An axle in a belt drive is held at its inner end by a slide that tensions the belt. Its outer end needs support too, and that support must follow the slide by ±1.5 mm before it is fixed.

Origin: the axle's centre on the outer plate's face, X along the slide, Y up, Z outward.
- The axle is 7.97 mm and ends at Z = 2.
- The plate has a slot 13.2 mm wide and 16.2 mm long for you to reach through, and M3 threads 4 mm deep at X ±10, Y 8.
- Behind it a plastic thrust face turns at Z = −4.6. It runs against your part, with 0.2 mm of float.
- Two cover posts of 10 mm diameter stand at (−14.4, −7.3) and (15.6, −5.3).

The axle pushes with 0.85 kN along X. Quantity is 20 a year.

The support has to reach through the plate, slide, and then hold. One piece milled from 7075-T6 can do all three, but it needs M4 threads in the plate instead of M3 to hold the full load.

A 13 mm hub fits the plate's slot with 0.2 mm to spare and reaches 4.4 mm inward, which leaves the asked float. Its end face is the running surface for the thrust. An 8 mm bore goes right through hub and plate, 7.4 mm long, and slides over the axle with 0.03 mm of play.

Outside, a 3 mm plate carries two ears with slots of 4.5 mm width and 3 mm travel, above the hub and clear of the cover posts.

The load acts along the slots, so friction must hold it. It also acts 8 mm below the screws and tries to turn the part. Each screw takes half the load, 0.425 kN, along X, and 0.85 kN × 8 mm / 20 mm = 0.34 kN along Y, together 0.54 kN. An M3 screw of class 12.9 at about 3 kN, with a friction of 0.15, holds only 0.45 kN. With M3 screws the part would slip at about 0.70 kN, 0.15 kN short of the load.

So both screws are M4 of class 12.9. At about 5.2 kN each holds 0.78 kN against 0.54. The ears have a radius of 4.5 mm, so that a 9 mm washer never overhangs them, and they clear the cover posts by 1.4 mm at the end of the travel. The plate's designer is asked for M4 threads in place of the M3, 4 mm deep at the same places, with flat face for 4.5 mm round each centre. The screws need their full torque and the joint a slip test.

The part in build123d (millimetres):

```python
"""Axle stay. Holds the compound axle's outer end, and the pulley's thrust bush runs on its hub. It follows the carrier and is then clamped to the plate"""

from math import acos, asin, atan2, cos, hypot, pi, sin
from build123d import *

BELT_2 = dict(pitch=5, cord=0.57, back=1.88, tooth=(1.44, 1.93), groove=(1.55, 2.1), blend=0.45, face=16.5, w=26.5)  # 5MGT, 40 teeth
CARRIER_TRAVEL = 1.5
COVER_BOSS_W = 48.5
STAY_W, STAY_T, STAY_HUB, STAY_SCREWS = COVER_BOSS_W, 3, 13, [(-10, 8), (10, 8)]
NEEDLE = (8, 12, 10)
LEAD = 0.3  # lead-in chamfers
THRUST_T = 0.9
PULLEY_FLOAT = 0.2
CLEAR = {2: 2.4, 2.5: 2.9, 3: 3.4, 4: 4.5, 5: 5.5, 6: 6.6, 8: 9}
DOWN = (Align.CENTER, Align.CENTER, Align.MAX)


def tangents(circles):
    """The straight spans of a band led anticlockwise round circles (x, y, r); it leaves those with r < 0 outside."""
    spans = []
    for a, b in zip(circles, circles[1:] + circles[:1]):
        way = atan2(b[1] - a[1], b[0] - a[0]) + asin((a[2] - b[2]) / hypot(b[0] - a[0], b[1] - a[1]))
        spans.append((*(Vector(c[0] + c[2] * sin(way), c[1] - c[2] * cos(way)) for c in (a, b)), way))
    return spans


def wrap(circles, inset=0):
    """The face inside that band, made smaller all round by inset."""
    circles = [(x, y, r - inset) for x, y, r in circles]
    spans, edges = tangents(circles), []
    for k, (x, y, r) in enumerate(circles):
        (_, arrive, before), (leave, onward, after) = spans[k - 1], spans[k]
        if (arrive - leave).length > 1e-6:
            middle = before + ((after - before) % (2 * pi) if r > 0 else -((before - after) % (2 * pi))) / 2
            edges.append(Edge.make_three_point_arc(arrive, (x + r * sin(middle), y - r * cos(middle)), leave))
        edges.append(Edge.make_line(leave, onward))
    return Face(Wire(edges))


def rounded(corners, inset=0):
    """A polygon whose corners (x, y, r) are rounded."""
    if sum(a[0] * b[1] - a[1] * b[0] for a, b in zip(corners, corners[1:] + corners[:1])) < 0:
        corners = corners[::-1]
    circles = []
    for a, b, c in zip(corners[-1:] + corners, corners, corners[1:] + corners[:1]):
        back, on = (Vector(p[0] - b[0], p[1] - b[1]).normalized() for p in (a, c))
        centre = Vector(b[0], b[1]) + (back + on).normalized() * (b[2] / sin(acos(back.dot(on)) / 2))
        circles.append((centre.X, centre.Y, b[2] if on.cross(back).Z > 0 else -b[2]))
    return wrap(circles, inset)


def section(profile):
    """Half of a turned piece, from its (r, z) corners; a third figure is a corner's radius."""
    return Plane.XZ * rounded([(*corner, 0)[:3] for corner in profile])


def turned(profile):
    with BuildPart() as piece:
        revolve(section(profile), Axis.Z)
    return piece.part


def seat(d, depth):
    """A flat-bottomed seat with its lead-in, downward from the origin."""
    return turned([(0, 0), (d / 2 + LEAD, 0), (d / 2, -LEAD), (d / 2, -depth), (0, -depth)])


STAY_IN = BELT_2["w"] + BELT_2["face"] + THRUST_T + PULLEY_FLOAT

hub, ears = STAY_W - STAY_IN, [(k * (abs(x) + CARRIER_TRAVEL), y, 4.5) for k, (x, y) in zip((1, -1), STAY_SCREWS)]  # as wide as an M4 washer
with BuildPart() as stay:
    with BuildSketch():
        add(wrap([(0, 0, STAY_HUB / 2 + 1), *ears]))
        with Locations(*STAY_SCREWS):
            SlotCenterToCenter(2 * CARRIER_TRAVEL, CLEAR[4], mode=Mode.SUBTRACT)  # M4 of class 12.9: M3 would slip
    extrude(amount=STAY_T)
    Cylinder(STAY_HUB / 2, hub, align=DOWN)
    add(Pos(0, 0, -hub) * Rot(180, 0, 0) * seat(NEEDLE[0], hub + STAY_T), mode=Mode.SUBTRACT)

result = stay.part
```
